When a robot's finger bends at the knuckle, this piece must make its tip curl too. In the straight finger the middle joint lies 38 mm below the knuckle. One end turns on a fixed 2 mm rod, 4.6 mm to the palm side of the knuckle and 3.9 mm above it. The other end drives the tip by a 2 mm pin, 4.6 mm to the back of the middle joint and 3.9 mm above it; that pin turns in the tip's plastic. The piece swings in slots 2.8 mm wide and carries up to about 80 N when the drive is overpowered. Visitors' hands touch the fingers, indoors. 250 a year.

The two pins lie 9.2 mm apart across the finger and 38 mm along it, so the eyes must be √(9.2² + 38²) = 39.1 mm apart. The bar crosses from palm side to back, which makes the tip turn the same way as the knuckle.

Stainless sheet, 1.5 mm thick, leaves 0.65 mm on each side in the slot. The bar is 3 mm wide with 5 mm eyes. At the weaker eye, 80 N acts on (5 - 2.1) x 1.5 = 4.4 mm², only 18 MPa. The outline is laser-cut and both eyes are reamed: one to 2.1 mm, to turn on the fixed rod, the other to 1.98 mm, so that the tip's pin presses in and can't wander out.

CAD program (CadQuery, mm):

```python
"""Finger link, drawn lying flat along x: the origin is the middle of the eye that turns on the fixed rod, not the knuckle, and z is the sheet's thickness."""

import math
import cadquery as cq

PHALANX = 38
PIN_PRESS = 0.02
PIN_D = 2
EYE_D = 2.1
CRANK_R, CRANK_ANGLE = 6, 40
FINGER_LINK_T = 1.5


def cos(degrees):
    return math.cos(math.radians(degrees))


def sin(degrees):
    return math.sin(math.radians(degrees))


ANCHOR = -CRANK_R * cos(CRANK_ANGLE), CRANK_R * sin(CRANK_ANGLE)  # the link's pin in the palm
TIP_CRANK = CRANK_R * cos(CRANK_ANGLE), CRANK_R * sin(CRANK_ANGLE)  # and in the tip, from the middle joint
FINGER_LINK_L = math.hypot(TIP_CRANK[0] - ANCHOR[0], PHALANX)

eyes = [(0, 0), (FINGER_LINK_L, 0)]
link = (
    cq.Workplane("XY")
    .box(FINGER_LINK_L, 3, FINGER_LINK_T, centered=(False, True, False))
    .pushPoints(eyes)
    .circle(5 / 2)
    .extrude(FINGER_LINK_T)
    .faces(">Z")
    .workplane(origin=(0, 0, 0))
    .pushPoints(eyes[:1])
    .hole(EYE_D)
    .pushPoints(eyes[1:])
    .hole(PIN_D - PIN_PRESS)
)

result = link
```
